One shaft of a right-angle gearbox that drives two climbing belts. Distances are from the point where the two shafts' axes meet.
- Mitre gear: 20 mm bore, 6 mm keyway, from 25 to 59 mm. Its tooth force acts at 30 mm, on a radius of 30 mm.
- Shaft seal: 30 mm lip, between 74 and 82 mm. The shaft enters it gear end first.
- Ball bearing 25 x 52 x 15 mm from 84.5 mm; it holds the shaft endways. A loose ring fills the way to the pulley.
- Belt pulley: aluminium, 24 mm bore with an 8 mm keyway, from 110 mm to a washer's seat at 151.5 mm. It must go on cold, without pressing through the bearing, and be held by a screw. Its far end runs in a bearing of its own, which is the shaft's second support, at 194 mm or, on the motor's side, 215.5 mm.
- Torque 75 N m, 95 at peak, both ways; 920 rpm.
- Grease inside, rain outside. 80 a year.

Bearing, ring and pulley go on from the pulley end, so the diameters fall that way: 30 mm at the collar, 25 mm for bearing and ring, 24 mm for the pulley. The bearing slides over the pulley's seat without touching it.

The collar does three jobs. The gear's back stands against one end, the bearing against the other, and the seal runs on it between them. Its gear end has a 20° lead-in, 1.5 mm deep, so that the lip isn't cut on entry.

The gear seat is 20 mm across, and 95 N m twist it at 60 MPa. The tooth force, 95 N m / 30 mm = 3170 N, also bends the shaft as it turns: with 92 N m at the collar's gear end, which is 117 MPa, and with 173 N m at its bearing end, 113 MPa. At the step down to the pulley's seat up to 169 N m are left, and the belt's pull can add some 20 N m: about 140 MPa. At a corner of 0.5 mm radius, turned 42CrMo4 of 1000 MPa bears about 150 MPa of this for good. At a sharp one, of 0.1 mm say, the stress peaks about half as high again, and the steel may bear only some 100 MPa: too little for either end of the collar. So both ends have the 0.5 mm radius. The step to the pulley's seat is only 0.49 mm high and has 0.4 mm; on so low a step the stress peaks at about 2.1 times its plain value, against 2.3 to 2.4 at the collar. The gear's designer is asked for a 1 mm chamfer at the back of the gear's bore, to clear the collar's radius. The bearing's own chamfer clears it already, and the pulley starts 1 mm past its step. The 6 mm key bears on the shaft at 95 N m / (10 × 3.5 × 19 mm) = 143 MPa, in both directions, so the shaft is 42CrMo4. It is turned, then bearing seat, pulley seat and seal land are ground.

The pulley's seat is 0.02 mm oversize. An M10 thread in the end takes a threaded rod that draws the pulley on, and afterwards its screw. The shaft is 125 mm long and stops 0.5 mm short of the washer's seat, so the screw clamps the pulley.

The model, in FreeCAD:

```python
"""Drive shaft, along z from its gear end, which lies 26 mm from where the two shafts' axes meet."""

import math
import FreeCAD as App
import Part
from FreeCAD import Vector

BELT_W = 90
B6205 = (25, 33.6, 52, 15)
LEAD = 0.5  # lead-in chamfers
K6 = 0.008
PRESS = 0.02
RAIL_IN = 48
RAIL_T = 8
RAIL_OUT = RAIL_IN + RAIL_T
SKIM = 0.5
CASE_FACE = RAIL_OUT - SKIM
SHAFT_D, COLLAR_D, GEAR_SEAT_D = 25, 30, 20
PULLEY_BORE, PULLEY_PRESS = 24, 0.02  # a threaded rod in the shaft's end draws each pulley on cold, so that no bearing is heated or pressed through
SEAL_LEAD, SEAL_LEAD_ANGLE = 1.5, 20  # lead-ins for the seal, to DIN 3760
SHAFT_SEAT_L, SHAFT_COLLAR_L, SHAFT_L = 33, 25.5, 125
KEY_8 = (8, 7, 32, 4)
KEY_6 = (6, 6, 25, 3.5)
KEY_8_AT = 105
KEY_6_AT = 16.5
DISTANCE_L = CASE_FACE - BELT_W / 2
CORE = {4: 3.3, 5: 4.2, 6: 5, 8: 6.8, 10: 8.5, 12: 10.2}  # tap drills


def outline(corners):
    """A flat shape through corners (x, z)."""
    points = [Vector(x, 0, z) for x, z in corners]
    return Part.Face(Part.makePolygon(points + points[:1]))


def steps(sections):
    """The half section of a shaft along z from 0, for (diameter, length) steps, with a lead-in at each end."""
    corners, z = [], 0
    for d, length in sections:
        corners += [(d / 2, z), (d / 2, z + length)]
        z += length
    first, last = corners[0][0], corners[-1][0]
    return outline([(0, 0), (first - LEAD, 0), (first, LEAD), *corners[1:-1], (last, z - LEAD), (last - LEAD, z), (0, z)])


def keyway(key, shaft, at):
    """The outline of a key's seat, on its floor, on the +x side of a shaft along z."""
    x = shaft / 2 - key[3]
    r = (key[0] - PRESS) / 2
    low, high = at - key[2] / 2, at + key[2] / 2
    a, b = Vector(x, -r, low + r), Vector(x, r, low + r)
    c, d = Vector(x, r, high - r), Vector(x, -r, high - r)
    return Part.Face(Part.Wire([
        Part.Arc(a, Vector(x, 0, low), b).toShape(),
        Part.LineSegment(b, c).toShape(),
        Part.Arc(c, Vector(x, 0, high), d).toShape(),
        Part.LineSegment(d, a).toShape(),
    ]))


TAP_DEEP = {4: (10, 13), 5: (12, 16), 8: (20, 25), 10: (20, 26)}  # thread, drill
JOURNAL_L = B6205[3] + DISTANCE_L - 1
SHAFT_STEPS = [(GEAR_SEAT_D, SHAFT_SEAT_L), (COLLAR_D, SHAFT_COLLAR_L), (SHAFT_D + K6, JOURNAL_L), (PULLEY_BORE + PULLEY_PRESS, SHAFT_L - SHAFT_SEAT_L - SHAFT_COLLAR_L - JOURNAL_L)]
SEAL_LEAD_L = SEAL_LEAD / math.tan(math.radians(SEAL_LEAD_ANGLE))
# Diameter, place and radius of each inner corner, against fatigue; the last step is only 0.49 mm high
SHAFT_CORNERS = [(GEAR_SEAT_D, SHAFT_SEAT_L, 0.5), (SHAFT_D + K6, SHAFT_SEAT_L + SHAFT_COLLAR_L, 0.5), (PULLEY_BORE + PULLEY_PRESS, SHAFT_SEAT_L + SHAFT_COLLAR_L + JOURNAL_L, 0.4)]

AXIS = Vector(0, 0, 1)
r = COLLAR_D / 2
shaft = steps(SHAFT_STEPS).revolve(Vector(0, 0, 0), AXIS, 360)
for d, z, radius in SHAFT_CORNERS:
    corner = [
        e for e in shaft.Edges
        if isinstance(e.Curve, Part.Circle) and abs(e.Curve.Radius - d / 2) < 1e-4 and abs(e.Curve.Center.z - z) < 1e-4
    ]
    shaft = shaft.makeFillet(radius, corner)
seal_lead = outline([(r - SEAL_LEAD, SHAFT_SEAT_L), (r, SHAFT_SEAT_L), (r, SHAFT_SEAT_L + SEAL_LEAD_L)])
shaft = shaft.cut(seal_lead.revolve(Vector(0, 0, 0), AXIS, 360))
shaft = shaft.cut(keyway(KEY_6, GEAR_SEAT_D, KEY_6_AT).extrude(Vector(KEY_6[1], 0, 0)))
shaft = shaft.cut(keyway(KEY_8, PULLEY_BORE, KEY_8_AT).extrude(Vector(KEY_8[1], 0, 0)))
for d, depth in [(10, TAP_DEEP[10][0]), (CORE[10], TAP_DEEP[10][1])]:
    shaft = shaft.cut(Part.makeCylinder(d / 2, depth, Vector(0, 0, SHAFT_L - depth)))

result = shaft
Part.show(result)
```
